Wanted: the propeller that draws a pool robot's water through its filter and out at the top. Target flow is 16 m³/h against an estimated 2 kPa. The motor turns at 2,900 rpm and gives 0.25 N m, always anticlockwise seen from above.

Heights are from the shaft's shoulder, which is no square step but the top of a cone that widens to 8 mm across over the 3.5 mm below. Above it the shaft is 6 mm across and 16 mm long, with one flat 2.5 mm from its centre and an M3 thread in its end. The round duct runs from −4 to +37 and is 80.1 mm across at the shoulder, 80.5 at +14. A fixed housing ends at −11.5 and a grating begins at +32. The shaft can wander a few tenths of a millimetre, and grit comes through.

It runs for hours at a time in chlorinated water up to 35 °C. 20,000 a year.

The flow sets the pitch. At 77 mm across and 34 mm of pitch, 2,900 rpm would move 27 m³/h without slip, so 16 leaves 40% for slip. The tips clear the duct by about 1.7 mm, enough for the shaft's wander and for grit.

Three blades each cover a little over 80° of the circle, so they do not overlap seen from above, and a two-part injection mould can open along the axis past them. A hub that narrowed upward by 0.6° over its whole height would catch in it: under the blades, where the lower half draws downward, it would be undercut by up to 0.14 mm a side. So under each blade the hub widens upward by 0.6° instead, from 13.5 mm across at its foot to about 13.8 at the blade's upper edge. Elsewhere it narrows upward, for the upper half. The small steps between the two lean by at least 3°, so that the mould's halves can shut on each other there. Glass-filled PP takes up almost no water and is stiffer than plain PP.

At the motor's 0.25 N m the thrust can reach about 2π × 0.25/0.034 = 46 N, and it bends the blades for hours. Measured along the axis, a blade is 2.6 mm thick at its tip and about 4.2 at the hub, where bending is greatest. Both edges taper to 1 mm for the water.

The hub is 13.5 mm across at its foot and 18.5 high. Its bore has a flat that takes the torque, and a 2.5 mm cap with a hole lets one M3 screw hold it down.

CAD program (CadQuery, mm):

```python
"""Impeller."""

import math
import cadquery as cq

DRAFT = 0.7
SHUT_DRAFT = 3  # of faces at which the mould's halves shut on each other
IMPELLER_Z, IMPELLER_D, IMPELLER_HUB, IMPELLER_PITCH, BLADES, SHAFT_TOP = 240, 77, 13.5, 34, 3, 256
BLADE_T, BLADE_EDGE, BLADE_FLAT = 2.6, 1, 0.3  # a blade keeps its thickness over this share of its width, and tapers to both edges
BLADE_ROOT = 4.5  # a blade thickens toward the hub, where its thrust bends it most


def slope(height, draft=DRAFT):
    return abs(height) * math.tan(math.radians(draft))


def pin(x, y, z0, z1, d):
    return cq.Solid.makeCylinder(d / 2, abs(z1 - z0), cq.Vector(x, y, min(z0, z1)))


def peg(x, y, root, tip, d, draft=DRAFT):
    """A boss or a cored hole, d across at its tip."""
    return cq.Solid.makeCone(d / 2 + slope(tip - root, draft), d / 2, abs(tip - root), cq.Vector(x, y, root), cq.Vector(0, 0, tip - root))


def around(shape, count, start=0):
    return [shape.moved(cq.Location(cq.Vector(0, 0, 0), cq.Vector(0, 0, 1), start + 360 * k / count)) for k in range(count)]


def blade(below, above, more=0, draft=0, edge=1, root=1):
    """A left-handed blade of even pitch, which lifts water as it turns about +z; below and above are measured from its middle, and edge and root are the shares of them at its edges and in the hub."""
    sections, lean, hub, tip = [], slope(below, draft), 4, IMPELLER_D / 2 + 1
    for r, half in ((hub, 4), (12, 11), (21, 19), (30, 27), (tip, 33)):
        rise = -IMPELLER_PITCH / 360 * math.degrees(math.atan(half / r))
        middle = 1 + (root - 1) * ((tip - r) / (tip - hub)) ** 2
        side = lambda out, off: [(u * (half + out), 9.5 + u * rise * (1 + out / half) + off * share) for u, share in ((1, edge), (BLADE_FLAT, middle), (-BLADE_FLAT, middle), (-1, edge))]
        spread = 2 * lean * r / IMPELLER_D
        points = [(r, y, z) for y, z in side(more, above)] + [(r + 2 * spread - lean, y, z) for y, z in reversed(side(more + lean + spread, -below))]
        sections.append(cq.Wire.makePolygon([cq.Vector(*p) for p in points], close=True))
    return cq.Solid.makeLoft(sections)


def bore_outline(z, gap):
    """The outline of the shaft's flatted end at height z, widened all round by gap."""
    r, flat = 3.01 + gap, 2.51 + gap
    y = math.sqrt(r**2 - flat**2)
    return cq.Workplane("XY", origin=(0, 0, z)).moveTo(flat, y).threePointArc((-r, 0), (flat, -y)).close().val()


shaft = SHAFT_TOP - IMPELLER_Z
impeller = cq.Workplane(obj=peg(0, 0, 0, shaft + 2.5, IMPELLER_HUB - 0.4, 0.6))
for b in around(blade(BLADE_T / 2, BLADE_T / 2, edge=BLADE_EDGE / BLADE_T, root=BLADE_ROOT / BLADE_T).intersect(pin(0, 0, -5, 25, IMPELLER_D)), BLADES):
    impeller = impeller.union(b)
# under each blade the hub widens upward, since the mould's lower half draws down past it
for b in around(blade(20, 0, 0.2, SHUT_DRAFT).intersect(peg(0, 0, shaft, 0, IMPELLER_HUB, 0.6)), BLADES):
    impeller = impeller.union(b)
bore = cq.Solid.makeLoft([bore_outline(shaft, 0), bore_outline(0, slope(shaft, 0.6))])
impeller = impeller.cut(bore).cut(pin(0, 0, -5, 25, 2 * 1.7))

result = impeller
```
